We need the bare board, outline and holes, for a quadcopter's controller. 100,000 a year. Datum: aircraft's middle, +y to the tail.

Four posts of 3.2 mm carry it at (±10, -2) and (±5.8, 11.6), with 1.4 mm screws. The room reaches 14 mm to each side, y -22 in front and y 30 at the tail. Toward the tail it narrows, to 8 mm a side at y 24.5 and 5.5 mm at y 28.2. Along each diagonal an arm opens from it, 11 mm wide inside and free to 26 mm from the middle.

Surface-mount motor sockets, 4.5 x 4.2 mm, belong as far out in the arms as fits, to keep the leads short. Through-hole parts:
- a four-pin socket at (0, -12.8), pitch 1.25 mm, 0.32 mm square pins;
- a slide switch at (0, 26.6), three pins at 2.5 mm pitch, 0.6 x 0.4 mm;
- two cell leads at x 5.5, y 16.3 and 18.3, carrying up to 6 A.

Every gram costs flight time.

A rectangle that reached all four motor sockets and the switch wouldn't fit between the arms. The outline is a cross instead, about 38 x 47 mm. Four lobes run 23.6 mm out along the diagonals, so each socket can sit 20.2 mm from the middle with board beyond it. A narrow tail carries the switch.

The material is FR4, 0.8 mm thick, to save weight. The posts stand near the middle, so the lobes and tail overhang and will need backing from the shell when something is plugged in.

The four screw holes are 1.6 mm, which gives 0.1 mm a side round the screws. Pin holes follow the parts: 0.5 mm for the small socket, 0.9 mm for the switch and 1.0 mm for the cell leads.

All corners of the outline are rounded to 1 mm, which suits a routing cutter. The boards are made, filled and soldered in panels, then parted.

CAD program (FreeCAD, mm):

```python
"""Flight board."""

import FreeCAD as App
import Part
from FreeCAD import Vector

BOARD_THICK = 0.8
BOARD_CORNER = [(12.4, 3.5), (19.5, 13.9), (13.9, 19.5), (11.9, 17.6)]  # x, y of a lobe, which reaches into an arm
BOARD_TAIL = [(8.8, 17.6), (7.3, 24.5), (4.9, 28.2)]
BOARD_HOLES, BOARD_HOLE_D = [(-10, -2), (10, -2), (-5.8, 11.6), (5.8, 11.6)], 1.6
LINK_SOCKET_AT = (0, -12.8)
CELL_LEADS_AT = (5.5, 17.3)  # the flying lead of the cell's socket is soldered in here
SWITCH_AT = (0, 26.6)  # under the board, with its lever through the tail's face
PICO_PITCH = 1.25
BT_PITCH = 2
BT_HOLE = 1
SWITCH_PITCH = 2.5


def board_outline():
    left = [(x, -y) for x, y in BOARD_CORNER[::-1]] + BOARD_CORNER + BOARD_TAIL
    points = [Vector(x, y, 0) for x, y in left + [(-x, y) for x, y in left[::-1]]]
    return Part.Face(Part.makePolygon(points + points[:1]))


def pin_row(ways, pitch):
    return [(k - (ways - 1) / 2) * pitch for k in range(ways)]


def hole(x, y, radius):
    return Part.makeCylinder(radius, BOARD_THICK + 2, Vector(x, y, -1))


board = board_outline().extrude(Vector(0, 0, BOARD_THICK))
corners = [e for e in board.Edges if abs(e.CenterOfMass.z - BOARD_THICK / 2) < 1e-6]
board = board.makeFillet(1, corners)

holes = [hole(x, y, BOARD_HOLE_D / 2) for x, y in BOARD_HOLES]
holes += [hole(LINK_SOCKET_AT[0] + x, LINK_SOCKET_AT[1], 0.25) for x in pin_row(4, PICO_PITCH)]
holes += [hole(CELL_LEADS_AT[0], CELL_LEADS_AT[1] + y, BT_HOLE / 2) for y in pin_row(2, BT_PITCH)]
holes += [hole(SWITCH_AT[0] + x, SWITCH_AT[1], 0.45) for x in pin_row(3, SWITCH_PITCH)]

result = board.cut(holes)
Part.show(result)
```
